This base carries a QFP100 chip (20 x 14 body, 23.2 x 17.2 over the leads, 30 and 20 leads a side, 0.3 wide at 0.65 pitch) in a burn-in socket, soldered to a board at 260 °C and run in 125 °C air that must reach the chip's underside; 5,000 a year. In mm, with heights from the board, leads sit at 13.1 and 100 contacts of 0.2 strip have bars at 2.8, arms crossing at 13.75 and, outward from the chip's body, tails 0.4 wide at 3.55, 5.55 or 7.55 and barbed lugs 0.7 wide at 10.4 and 11.9. A cover with a 30.4 x 24.4 window drops 2.7 to land at 7.5 with 70 N, its 3.12 stems on 40 x 34 centres, in 5.4 pockets ending at 12.2, with 4 mm screw heads that stop at 4.8; 4 mm springs stand at 2.8 over 1.6 board holes on 39 x 21.6.

Solder at 260 °C would melt PBT, so the resin is PPS-GF40. The slits are too many and too fine to mill 5,000 times a year; I mould them with laminated steel inserts. They are 0.25 mm wide at bar and arm, which leaves 0.4 mm ribs between neighbours. The lugs' holes are 0.7 mm long for the barbs to bite, while each tail has 0.05 mm free at either edge.

Corner wedges stand 0.07 mm off the end leads, upright for 1.3 mm and sloped above. Bosses of 5 mm carry the stem bores up to 12 mm, so the cover slides in 7.2 mm of bore instead of 2.7.

An 18.2 x 12.2 mm opening under the chip widens downward, and stand-offs leave 0.5 mm over the board for air. They sit below the springs and end in 1.5 mm pegs for the board's holes. Thick corners are cored from below: the outer ones to 1.6 mm skins, those of the raised middle to 2.9 mm.

CAD program (CadQuery, mm):

```python
"""Base. Heights run up from the pegs' ends, so the board's face is at z = 4."""

from math import radians, tan
import cadquery as cq

CHIP_L, CHIP_W, PITCH = 20, 14, 0.65
LONG_ROW, SHORT_ROW = 30, 20
LEAD_W, LEAD_PLAY = 0.3, 0.07  # leads may be 0.22 to 0.4 wide
ROWS = [(0, CHIP_L / 2, SHORT_ROW), (90, CHIP_W / 2, LONG_ROW),
        (180, CHIP_L / 2, SHORT_ROW), (270, CHIP_W / 2, LONG_ROW)]
LENGTH, WIDTH, CORNER_R, DRAFT = 47.5, 41.5, 2, 0.6
BOARD_Z = 4
UNDER_Z = 4.5
FLOOR_Z = 6.8
DECK_Z = 11.5
SEAT_Z = 17.1
COMB_Z = 18.4
GUIDE_Z = 21.5
STROKE = 2.7
ISLAND_L, ISLAND_W, ISLAND_CHAMFER = 30, 24, 1
VENT_L, VENT_W, VENT_R, VENT_TAPER = 18.2, 12.2, 2, 10
DIMPLE_D, DIMPLE_DEPTH = 1, 0.1
BAY_U, BAY_MARGIN = 3.3, 0.9
RIDGE_FOOT_U, RIDGE_TOP_U = 2.2, 2.5
SLIT_W, SLIT_DEPTH = 0.25, 0.7  # guide a contact's arm and bar
GUIDE_FRONT_U, GUIDE_BACK_U, GUIDE_TIP = 0.5, 1.7, (0.4, 0.6)
BOSS_D = 5
BOSS_Z = 16
BASE_CORE, BASE_CORE_AT, CORE_R, SKIN = (4.2, 10.4), (14.1, 14), 0.8, 1.6
ISLAND_CORE_D, ISLAND_CORE_AT = 2.6, (12.5, 9.4)
STANDOFF_D, PEG_D, PEG_CHAMFER = 3, 1.5, 0.4  # pegs for board holes of 1.6
POST_SPAN_X, POST_SPAN_Y = 40, 34
STEM_HOLE = 3.2
HEAD_H = 1.6
SCREW_Z, RELIEF_D = UNDER_Z + HEAD_H + STROKE, 4.5
POCKET_D, SPRING_SPAN_X, SPRING_SPAN_Y = 4.4, 39, 21.6
BLEND = 0.15
BAR_END_U = 12.5
LUGS_U = (10.4, 11.9)
LUG_W = 0.7
TAIL_W, TAIL_PLAY = 0.4, 0.05
TAILS_U = 3.55, 5.55, 7.55
POSTS = (POST_SPAN_X, POST_SPAN_Y, 2, 2)
SPRINGS = (SPRING_SPAN_X, SPRING_SPAN_Y, 2, 2)


def corners(at):
    return 2 * at[0], 2 * at[1], 2, 2


def at_each(grid, shape):
    """Copies of a shape at the points of a grid."""
    return cq.Workplane().rarray(*grid).eachpoint(lambda loc: shape.moved(loc))


def row_place(angle, edge):
    return cq.Location((0, 0, 0), (0, 0, 1), angle) * cq.Location((edge, 0, 0))


def row_width(count, margin):
    return (count - 1) * PITCH + 2 * margin


SITES = {tail_u: [row_place(angle, edge) * cq.Location((0, (i - (count - 1) / 2) * PITCH, 0))
                  for angle, edge, count in ROWS for i in range(first, count, len(TAILS_U))]
         for first, tail_u in enumerate(TAILS_U)}


def flared(z, height, length, width, radius=0, taper=DRAFT):
    """Block that widens from its size at z, upwards or (height < 0) downwards."""
    spread = abs(height) * tan(radians(taper))
    start = cq.Sketch().rect(length, width)
    end = cq.Sketch().rect(length + 2 * spread, width + 2 * spread)
    if radius:
        start = start.vertices().fillet(radius).reset()
        end = end.vertices().fillet(radius + spread).reset()
    return (cq.Workplane()
            .placeSketch(start, end.moved(cq.Location((0, 0, height))))
            .loft()
            .translate((0, 0, z)))


def cone(z, height, diameter, taper=DRAFT):
    """Round block that widens from its size at z, or narrows if taper < 0."""
    spread = abs(height) * tan(radians(taper))
    return cq.Solid.makeCone(diameter / 2, diameter / 2 + spread, abs(height),
                             cq.Vector(0, 0, z), cq.Vector(0, 0, height))


def base_hollows():
    """All that opens to the base's underside."""
    # air opening under the chip
    vent = flared(SEAT_Z, UNDER_Z - SEAT_Z, VENT_L, VENT_W, VENT_R, VENT_TAPER)
    core = flared(DECK_Z - SKIN, UNDER_Z - DECK_Z + SKIN, *BASE_CORE, CORE_R)
    relief = cone(SCREW_Z, UNDER_Z - SCREW_Z, RELIEF_D)  # room for the screws' heads
    island_core = cone(SEAT_Z - SKIN, UNDER_Z - SEAT_Z + SKIN, ISLAND_CORE_D)
    return (vent
            .union(at_each(corners(BASE_CORE_AT), core.val()))
            .union(at_each(POSTS, relief))
            .union(at_each(corners(ISLAND_CORE_AT), island_core)))


def contact_room(tail_u):
    """Slits for arm and bar, two holes whose ends the lugs' barbs bite, and one that leaves the tail free."""
    bar_l = BAR_END_U + BLEND - BAY_U
    arm = flared(COMB_Z - SLIT_DEPTH, SLIT_DEPTH, BAY_U, SLIT_W).translate((RIDGE_FOOT_U + BAY_U / 2, 0, 0))
    room = flared(FLOOR_Z, SLIT_DEPTH, bar_l, SLIT_W).translate((BAY_U + bar_l / 2, 0, 0))
    for u, width in [(tail_u, TAIL_W + 2 * TAIL_PLAY)] + [(u, LUG_W) for u in LUGS_U]:
        room = room.union(
            cq.Workplane(origin=(u, 0, UNDER_Z)).rect(width, SLIT_W).extrude(FLOOR_Z - UNDER_Z))
    return room.union(arm)


def corner_guide():
    """Upright as high as the combs, then two slopes that rise to a tip over its outer corner."""
    back = CHIP_L / 2 + GUIDE_BACK_U, CHIP_W / 2 + GUIDE_BACK_U
    foot = [at - row_width(count, LEAD_W / 2 + LEAD_PLAY) / 2 for at, count in zip(back, (LONG_ROW, SHORT_ROW))]
    sections = []
    for z in SEAT_Z, COMB_Z, GUIDE_Z:
        lean = (z - SEAT_Z) * tan(radians(DRAFT))
        length, width = GUIDE_TIP if z == GUIDE_Z else [side - 2 * lean for side in foot]
        centre = (back[0] - lean - length / 2, back[1] - lean - width / 2, z)
        sections.append(cq.Workplane(origin=centre).rect(length, width).val())
    return cq.Workplane(obj=cq.Solid.makeLoft(sections, True))


base = (cq.Workplane()
        .placeSketch(cq.Sketch().rect(LENGTH, WIDTH).vertices().fillet(CORNER_R).reset())
        .extrude(DECK_Z - UNDER_Z, taper=DRAFT)
        .translate((0, 0, UNDER_Z)))
island = (cq.Workplane()
          .placeSketch(cq.Sketch().rect(ISLAND_L, ISLAND_W).vertices().chamfer(ISLAND_CHAMFER).reset())
          .extrude(COMB_Z - DECK_Z, taper=DRAFT)
          .translate((0, 0, DECK_Z)))
base = base.union(island)

# A bay for each row, and the seat, with a sloping ridge left between them
for angle, edge, count in ROWS:
    place, width = row_place(angle, edge), row_width(count, BAY_MARGIN)
    bay = flared(FLOOR_Z + SLIT_DEPTH, COMB_Z, WIDTH / 2, width).translate((BAY_U + WIDTH / 4, 0, 0))
    seat = (cq.Workplane("XZ")
            .polyline([(-edge, SEAT_Z), (RIDGE_FOOT_U, SEAT_Z), (RIDGE_TOP_U, COMB_Z), (-edge, COMB_Z)])
            .close()
            .extrude(width / 2, both=True))
    base = base.cut(bay.val().moved(place)).cut(seat.val().moved(place))

# Corner guides: wedges with upright backs, relieved for the chip's body. They centre it by its end leads
guides = corner_guide().mirror("XZ", union=True).mirror("YZ", union=True)
base = base.union(guides)
base = base.cut(flared(SEAT_Z, GUIDE_Z - SEAT_Z, CHIP_L + 2 * GUIDE_FRONT_U, CHIP_W + 2 * GUIDE_FRONT_U))
base = base.cut(
    cq.Workplane(origin=(CHIP_L / 2, 0, SEAT_Z)).circle(DIMPLE_D / 2).extrude(-DIMPLE_DEPTH))

# Combs, and holes for lugs and tails
for tail_u in TAILS_U:
    room = contact_room(tail_u).solids().vals()
    base = base.cut(cq.Compound.makeCompound([solid.moved(site) for site in SITES[tail_u] for solid in room]))

# Guides for the cover's stems, and the spring pockets
base = base.union(
    cq.Workplane(origin=(0, 0, DECK_Z)).rarray(*POSTS).circle(BOSS_D / 2).extrude(BOSS_Z - DECK_Z, taper=DRAFT))
base = base.cut(cq.Workplane().rarray(*POSTS).circle(STEM_HOLE / 2).extrude(GUIDE_Z))
base = base.cut(at_each(SPRINGS, cone(FLOOR_Z, DECK_Z, POCKET_D)))
base = base.cut(base_hollows())

# Stand-offs under the springs; their pegs find the board before the tails do
standoff = cone(UNDER_Z, BOARD_Z - UNDER_Z, STANDOFF_D, -DRAFT)
peg = cq.Workplane(obj=cone(BOARD_Z, -BOARD_Z, PEG_D, -DRAFT)).faces("<Z").edges().chamfer(PEG_CHAMFER)
base = base.union(at_each(SPRINGS, standoff)).union(at_each(SPRINGS, peg.val()))

result = base
```
